- Side guide for a shot cylinder that is raised or lowered by 125 mm to suit the die. One stands on each side of the cylinder's clamp plate, on the flat front of an upright support.
- Datum: the shot axis in its low position. The clamp plate is 309.8 mm wide and 25 thick, and reaches from 115 mm below the axis to 185 above it. It rises with the cylinder.
- The pair must keep the plate central within about 0.1 mm and stop it from turning, or the plunger would rub in its sleeve.
- Room: the support's edge is 200 mm from the centre. A stay's flange ends 193 mm below the datum.
- Bolts through the plate take the shot's force. The guide sees only side load while the cylinder moves.
- Dust, spray and a little oil.
- Two per machine, 120 a year.

The plate needs one straight edge on each side and nothing in front, because its own bolts hold it against the support. A plain bar does that. I saw it from bright C45 flat, 40 x 20 mm. The drawn edge is smooth enough to slide on, so only the screw holes are machined. But drawn flat may bow by 1 mm in a metre, which is 0.25 mm over this bar and more than the plate's play. So each bar is pressed straight after drilling, until its sliding edge is true within 0.05 mm, and is then blackened.

Its centre lies 175 mm from the machine's centre. The inner edges are then 310 mm apart and leave the plate 0.1 mm a side. The screws alone don't ensure that, as their 11 mm holes let the bar shift 0.5 mm either way. So the cylinder is first lined up with its sleeve, and each bar is set to a 0.1 mm feeler against the plate before its screws are tightened. The gap is checked again with the cylinder raised.

The plate sweeps from 115 mm below the datum to 310 above it. The bar is 502 mm long and runs from 180 below to 322 above, so the plate never leaves it. It ends 13 mm clear of the stay's flange.

Three M10 screws, 205 mm apart, hold it. Their heads are sunk 11 mm and lie below the surface. At 20 mm the bar is 5 mm thinner than the plate and stays behind its face.

CAD program (CadQuery, mm):

```python
"""Gib. Its back, z = 0, lies on the support, and x = 0 is its centre line. y is the height above the floor: the brief's datum, the low shot axis, is y = 1015."""

import cadquery as cq

CLEAR = {4: 4.5, 5: 5.5, 6: 6.6, 8: 9, 10: 11, 12: 13.5, 16: 17.5, 20: 22, 24: 26}  # ISO 273
COUNTERBORE = {4: 8, 5: 10, 6: 11, 8: 15, 10: 18, 12: 20, 16: 26, 20: 33}
GIB_T = 20
GIB_SEAT = 9
GIB_Z = (835, 1337)
GIB_SCREWS = (880, 1085, 1290)

result = (
    cq.Workplane("XY", origin=(0, GIB_Z[0], 0))
    .box(40, GIB_Z[1] - GIB_Z[0], GIB_T, centered=(True, False, False))
    .faces(">Z")
    .workplane(origin=(0, 0, GIB_T))
    .pushPoints([(0, y) for y in GIB_SCREWS])
    .cboreHole(CLEAR[10], COUNTERBORE[10], GIB_T - GIB_SEAT)
)
```
